The part joins one post of a 3.5 m exhibition ladder to a concrete floor. A robot climbs the ladder, and a caught fall tries to tip it.

Datum: centre of the post at floor level; X points out of the frame.
- The post is 100 mm square, with four M10 threads, 27 mm deep, on a 50 mm square in its end.
- Rails leave the post toward -X and along Y. Their undersides are 45 mm above the floor.
- Two M12 anchors a foot, drilled and tightened with the ladder standing.
- Uplift of up to 1 kN a foot.
- It lies flat on the floor, indoors.
- One design for all four corners; 12 a year.

Low rails block a drill on two sides of the post, so both anchors go on the outside, at X 76, Y ±42. That is 26 mm from the post's face, enough for an M12 washer and socket. The plate is symmetrical about its long axis, so it serves either side of the ladder when turned half round.

It is 200 x 130 mm, cut by laser from 12 mm 5052-H32. The four post screws are countersunk from below, so that it lies flat. Each countersink is 5.7 mm deep and leaves 6.3 mm under the head.

The uplift acts 51 mm from the nearer row of screws: 51 Nm. Between the countersinks 85 mm of width remain, and the stress there is 51,000 / (85 x 12² / 6) = 25 MPa. That is low for this alloy.

CAD program (build123d, mm):

```python
"""Foot plate."""

from build123d import *

def corners(x, y):
    return [(-x, -y), (x, -y), (x, y), (-x, y)]


CLEAR = {3: 3.4, 4: 4.5, 5: 5.5, 6: 6.6, 8: 9, 10: 11, 12: 13.5}
SUNK_HEAD = 2.24  # ISO 10642, times the thread
SLOT_AT = 25
FOOT_W, FOOT_D, FOOT_T, ANCHORS = 200, 130, 12, [(76, -42), (76, 42)]  # both floor anchors lie outside the frame
FRAME_SCREW = 10


def circles(points, d):
    with Locations(*points):
        Circle(d / 2, mode=Mode.SUBTRACT)


with BuildPart() as plate:
    with BuildSketch():
        RectangleRounded(FOOT_W, FOOT_D, 12)
        circles(ANCHORS, CLEAR[12])
    extrude(amount=FOOT_T)
    with Locations(Plane.XY.rotated((180, 0, 0))), Locations(*corners(SLOT_AT, SLOT_AT)):
        CounterSinkHole(CLEAR[FRAME_SCREW] / 2, SUNK_HEAD * FRAME_SCREW / 2, counter_sink_angle=90)

result = plate.part
```
